- Rides on a breaker's closing slide. It shows open or closed, keeps the isolator from being worked while closed, and lifts a link so that a held button closes only once.
- Datum: the isolating shaft's axis and the slide post's front face, breaker open. Closing lifts the part 26, at most 27.
- Post: 120 left, 89 up, 12 wide. M5 thread 97 up; key 12 × 6 at 81 up.
- Shaft: a 14 mm square ending 4 before the post's face. A lever's socket goes over it when open.
- Viewing window: 24 mm, 18 left, 119 up.
- Link: underside 13 below, 56 to 68 left, 4 to 31 behind. Closed, hold it at 3 below.
- Keep clear: button cups, 26.6 across, 78 left, at 22 up and 28 below; a lock from 42 below downward.
- 1200 a year.

All three jobs follow the same slide, so one piece of sheet does them and they can't disagree. It is laser-cut from 3 mm S355, folded once and zinc plated.

A keyhole does the locking. Open, its 30 mm hole leaves room for a lever's socket round the square. Closed, a 14.8 slot has come up round the 14 mm square, which can then turn only about 3°. Just 1 mm of the square stands out in front, so a lever finds no hold. The slot's mouth tapers from about 19 to 14.8 and turns a slightly crooked square home.

Two marks are cut 26 apart, the same as the lift: a level bar shows when open, an upright one when closed. The arm to the post passes above the upper button's cup. A finger, folded back between the lower cup and the shaft, meets the link after 16 of lift and raises it by 10. The foot ends 39 below the shaft, 3 above the lock. One screw and the key hold it on the post, but can't set it square. The key has 0.8 of room across and 0.5 in height, and the screw 0.5, so they alone let the part tilt about 2°. At the shaft that is 3 sideways and 4 up or down, where the slot has 0.4 a side and the lock is 3 away. A closer window won't cure that: even 0.1 of room in height leaves 0.5°, or about 1 sideways where the slot meets the square. So each part is set as it is fitted, with the breaker open. A ring gauge, with 0.1 of play on the square and 0.1 in the 30 mm hole, centres the slot within about 0.2. Epoxy on the post's face and round the key keeps it there; the screw is tightened before the ring comes off, and the breaker stays open until the epoxy has cured.

CAD program (CadQuery, mm):

```python
"""Shutter. Shows the breaker's state. When that is closed it grips the square of the isolating shaft, and its finger holds the close link up.

Drawn with the breaker open, in the panel's frame: x runs right, y back and z up. The shaft's axis is at x 240, z 954, and the post's front face at y 11."""

import cadquery as cq

BREAKER_FLAG = (222, 1073)
ISOLATE_AT = (240, 954)
CONTACT_GAP, WIPE = 9, 4  # the breaker contacts' gap, and the drive's further travel once they touch; the slide moves twice their sum
SQUARE = 14
OVERRUN = 1
SLIDE_X = 120
LIFT = 2 * (CONTACT_GAP + WIPE)
POST_WIDE = 12
POST_SCREWS = (-8, 8)
SHUTTER_Y = 8
SHUTTER = 3
SLIDE_POST_Z = 1043
FLAG_KEY, FLAG_KEY_ROOM = 6, (0.8, 0.5)  # the post's key, and the room round it, which allows for the rolled thickness of the post
LATCH_Y = 44
PAWL_FACE_Y = LATCH_Y - 2
LIFTER_X = 179

(x, z), (flag_x, flag_z) = ISOLATE_AT, BREAKER_FLAG
foot, level, back = z - 39, SHUTTER_Y + SHUTTER / 2, SHUTTER_Y + SHUTTER

plate = (
    cq.Workplane("XZ", origin=(0, back, 0))
    .polyline([
        (x - 27, foot), (x + 27, foot), (x + 27, z + 30),
        (flag_x + 18, flag_z - 50), (flag_x + 18, flag_z + 13), (flag_x - 18, flag_z + 13),
        (flag_x - 18, SLIDE_POST_Z + 17), (SLIDE_X - 10, SLIDE_POST_Z + 17), (SLIDE_X - 10, SLIDE_POST_Z - 17),
        (flag_x - 30, SLIDE_POST_Z - 27), (x - 27, z + 30),
    ])
    .close()
    .extrude(SHUTTER)
)
plate = plate.edges(cq.selectors.NearestToPointSelector((flag_x - 30, level, SLIDE_POST_Z - 27))).fillet(10)
plate = plate.edges("|Y and >X and <Z").fillet(4)
plate = plate.edges("|Y").filter(lambda e: e.Center().z > SLIDE_POST_Z - 18).fillet(4)

# the finger, folded with an inside radius of one thickness
finger = (
    cq.Workplane("XY", origin=(0, 0, foot))
    .moveTo(x - 27, SHUTTER_Y)
    .lineTo(LIFTER_X + 2 * SHUTTER, SHUTTER_Y)
    .tangentArcPoint((-2 * SHUTTER, 2 * SHUTTER))
    .lineTo(LIFTER_X, PAWL_FACE_Y - 5)
    .lineTo(LIFTER_X + SHUTTER, PAWL_FACE_Y - 5)
    .lineTo(LIFTER_X + SHUTTER, back + SHUTTER)
    .tangentArcPoint((SHUTTER, -SHUTTER))
    .lineTo(x - 27, back)
    .close()
    .extrude(10)
)

shutter = (
    plate.union(finger)
    .moveTo(x, z).circle(30 / 2).cutBlind(SHUTTER)
    # lead-in, which turns the square home
    .polyline([(x - 10, z - 10), (x - SQUARE / 2, z - 19), (x + SQUARE / 2, z - 19), (x + 10, z - 10)])
    .close().cutBlind(SHUTTER)
    .moveTo(x, z - LIFT - OVERRUN - SQUARE / 2 - 1)
    .rect(SQUARE + 0.8, LIFT + OVERRUN + SQUARE / 2 + 1, centered=(True, False)).cutBlind(SHUTTER)
    # for the post's key and its screw; a ring gauge on the shaft's square sets the part within their play, and epoxy keeps it there
    .moveTo(SLIDE_X, SLIDE_POST_Z + POST_SCREWS[0])
    .rect(POST_WIDE + FLAG_KEY_ROOM[0], FLAG_KEY + FLAG_KEY_ROOM[1]).cutBlind(SHUTTER)
    .moveTo(SLIDE_X, SLIDE_POST_Z + POST_SCREWS[1]).circle(5.5 / 2).cutBlind(SHUTTER)
    .moveTo(flag_x, flag_z).rect(16, 3).cutBlind(SHUTTER)
    .moveTo(flag_x, flag_z - LIFT).rect(3, 16).cutBlind(SHUTTER)
)

result = shutter
```
